The rotor of a small drone motor hangs on this shaft, which spins at up to 21,000 rpm. Heights are from the underside of the motor's base. Two ball bearings of 2 mm bore sit at 0 to 2.5 and 9.8 to 12.3, each with a 0.3 mm shim on its outer side. The bell's underside is at 12.6; its hole is reamed to 2.00 mm up to 18.6, then 1.9 mm to a flat floor at 19.2. A DIN 6799 clip of size 1.5, 0.4 mm thick, goes under the lower shim with at least 0.1 mm of end float. The propeller pulls the bell up with 5 N. Its torque goes from the magnets through the bell and not through the shaft. Crashes knock the propeller sideways. With four motors in each craft, 80,000 shafts are needed a year.

With no torque to carry, the shaft needs straightness, a hard surface under the bearings and resistance to bending in a crash. I choose stainless 420, which hardens and stands damp. Ends and clip groove are turned while it is soft, then it is hardened and ground to h5.

It is 2.00 mm through the bearings and 2.02 mm above z 12.6, so it slides through the bearings but presses into the bell. The last millimetre tapers to 1.62 mm. That starts the press straight and clears the narrower end of the hole, so the shaft seats on the flat floor and its length below is set without a gauge.

The groove, 1.5 mm in diameter and 0.45 wide, lies below the lower bearing, away from the bending. The pull there is 5 N / 1.77 mm² = 2.8 MPa, which is nothing for this steel.

CAD program (CadQuery, mm):

```python
"""Motor shaft."""

import cadquery as cq

TUBE_TOP = 12.3
SHIM_T = 0.3
BELL_CEILING = TUBE_TOP + SHIM_T
SHAFT_D, SHAFT_PRESS_D, SHAFT_END, SHAFT_TOP = 2, 2.02, -1.9, 19.2  # the shaft is pressed onto its hole's flat floor
SHAFT_TAPER_L = 1
CLIP_GROOVE_D = 1.5
CLIP_GROOVE_W = 0.45
END_FLOAT = 0.1
CLIP_Z = -SHIM_T - CLIP_GROOVE_W - END_FLOAT
SHAFT_CHAMFER = 0.2

r, press, groove = SHAFT_D / 2, SHAFT_PRESS_D / 2, CLIP_GROOVE_D / 2
shaft = (
    cq.Workplane("XZ")
    .polyline([
        (0, SHAFT_END), (r - SHAFT_CHAMFER, SHAFT_END), (r, SHAFT_END + SHAFT_CHAMFER),
        (r, CLIP_Z), (groove, CLIP_Z), (groove, CLIP_Z + CLIP_GROOVE_W), (r, CLIP_Z + CLIP_GROOVE_W),
        (r, BELL_CEILING), (press, BELL_CEILING), (press, SHAFT_TOP - SHAFT_TAPER_L),
        (press - SHAFT_CHAMFER, SHAFT_TOP), (0, SHAFT_TOP),
    ])
    .close()
    .revolve(360, (0, 0, 0), (0, 1, 0))
)

result = shaft
```
